Four of these tie the bottom plate of a small robot car to the main deck above it, and the front axle's load goes up through them. With the plate's upper face as zero, the deck's underside is at 61 mm. Both sheets are 2 mm thick and have 3.4 mm holes on the post's axis. M3 x 8 screws come from both ends; at two of the posts a further 1.5 mm foot lies on the deck under the screw head. Allow 100 N along the post, knocks included. At the front pair, the edge of a camera bracket is 7 mm from the axis. The plate comes off for repairs, so the threads must stand repeated use and the post must be easy to hold still. That makes 6,000 a year.

The length is given, 61 mm, so what is left is the section and the threads. Hexagon bar of 8 mm across flats can be held with a spanner while a screw is turned. Its corners reach 4.6 mm from the axis, clear of the bracket at 7. Round the M3 thread 48 mm² of metal remains, so 100 N gives about 2 MPa, and aluminium 6061-T6 is ample and light.

The bar is sawn, faced, drilled and tapped, with no other turning. Both ends are alike, so it can't be fitted upside down. The screws enter by 6 mm, or 4.5 where the extra foot lies. Threads 9 mm deep in holes of 11.5 mean that no screw bottoms before it clamps, even if a foot is left out.

The model, in build123d:

```python
"""Chassis post."""

from build123d import *

PLATE = 2.0
M3_TAP_DRILL = 2.5
SKIRT_Z, DECK_Z = 21.5, 86.5
UNDER_DECK = DECK_Z - PLATE
POST_AF, POST_THREAD, POST_DRILL = 8, 9, 11.5
FLOOR_Z = SKIRT_Z + PLATE

length = UNDER_DECK - FLOOR_Z
with BuildPart() as post:
    with BuildSketch():
        RegularPolygon(POST_AF / 2, 6, major_radius=False)
    extrude(amount=length)
    with Locations((0, 0, 0), (0, 0, length)):
        Cylinder(1.5, 2 * POST_THREAD, mode=Mode.SUBTRACT)
        Cylinder(M3_TAP_DRILL / 2, 2 * POST_DRILL, mode=Mode.SUBTRACT)

result = post.part
```
